The tool flange of our painting robot turns in a crossed roller bearing in the wrist's head. I need the part that holds this bearing in and seals it.

All heights are from the last bend's pivot, toward the tool. The bearing's outer ring is split, 55 mm across, and its front is at 37. The head around it is 78 mm across, ends at 38.7 and has four M4 threads on a 66 mm circle, at 0, 90, 180 and 270 degrees. The flange's neck is 35 mm and runs in a 35 × 47 × 7 lip seal. A rubber boot's lip lies on the front at 45, pressed down by a ring with M4 screws on the same circle, turned by 45 degrees. The gun can tip the bearing with 35 N m. Paint and solvent outside, grease inside. 300 a year.

The cap must clamp a split ring, hold a seal and give the boot a flat landing. All three are round, so it is turned, then drilled. I use 7075 because the flange is thin and holds M4 threads.

A 55 mm spigot enters the head's bore and presses on the bearing's outer ring. It is 2 mm long and the ring lies 1.7 mm deep, so the flange stays 0.3 mm off the head. The screws therefore always clamp the ring and never just close the cap on the head.

The flange is 78 mm across, like the head, and 6 mm thick up to the boot's plane at 45. With the spigot that gives an 8 mm long bore of 47, which takes the whole 7 mm seal. Tipping by 35 N m pulls the outermost screw with 35 / 0.066 = 530 N, well within an M4. Those four screws are countersunk so that the boot's lip lies flat over them. The four holes between them are tapped right through for the ring.

The part in CadQuery (millimetres):

```python
"""Bearing cap."""

import cadquery as cq

SUNK_HEAD = 2.24  # ISO 10642, times the thread
LEAD_IN = 0.5
SLIP = 0.03
TOOL_SEAL = (35, 47, 7)
TOOL_BEARING = (30, 55, 10)  # crossed rollers: static 8.4 kN and 170 N m, against 35 N m at the peak of axis 5
HEAD_D = 78
TOOL_BEARING_Z = 27
CAP_FRONT = 45
TOOL_BEARING_END, SHOULDER_BORE, BEARING_CAP_T = TOOL_BEARING_Z + TOOL_BEARING[2], TOOL_SEAL[1], 6
BEARING_CAP_SCREWS = (33, 0, 360, 4)  # radius, start, angle, count
SLEEVE_RING_SCREWS = (33, 45, 360, 4)
THREAD = 4

flange_z = CAP_FRONT - BEARING_CAP_T

# flange, with the spigot that enters the bearing seat
body = (
    cq.Workplane("XY", origin=(0, 0, flange_z))
    .circle(HEAD_D / 2)
    .extrude(BEARING_CAP_T)
    .faces("<Z")
    .edges()
    .chamfer(LEAD_IN)
    .faces("<Z")
    .workplane(origin=(0, 0, flange_z))
    .circle((TOOL_BEARING[1] - SLIP) / 2)
    .extrude(flange_z - TOOL_BEARING_END)
)

# bore, and a lead-in on the corners of both ends
body = (
    body.faces(">Z")
    .workplane(origin=(0, 0, CAP_FRONT))
    .hole(SHOULDER_BORE)
    .faces("<Z or >Z")
    .edges()
    .chamfer(LEAD_IN)
)

# countersunk cap screws and threads for the sleeve ring
result = (
    body.faces(">Z")
    .workplane(origin=(0, 0, CAP_FRONT))
    .polarArray(*BEARING_CAP_SCREWS)
    .cskHole(round(THREAD * 1.1, 1), THREAD * SUNK_HEAD, 90)
    .faces(">Z")
    .workplane(origin=(0, 0, CAP_FRONT))
    .polarArray(*SLEEVE_RING_SCREWS)
    .hole(THREAD)
)
```
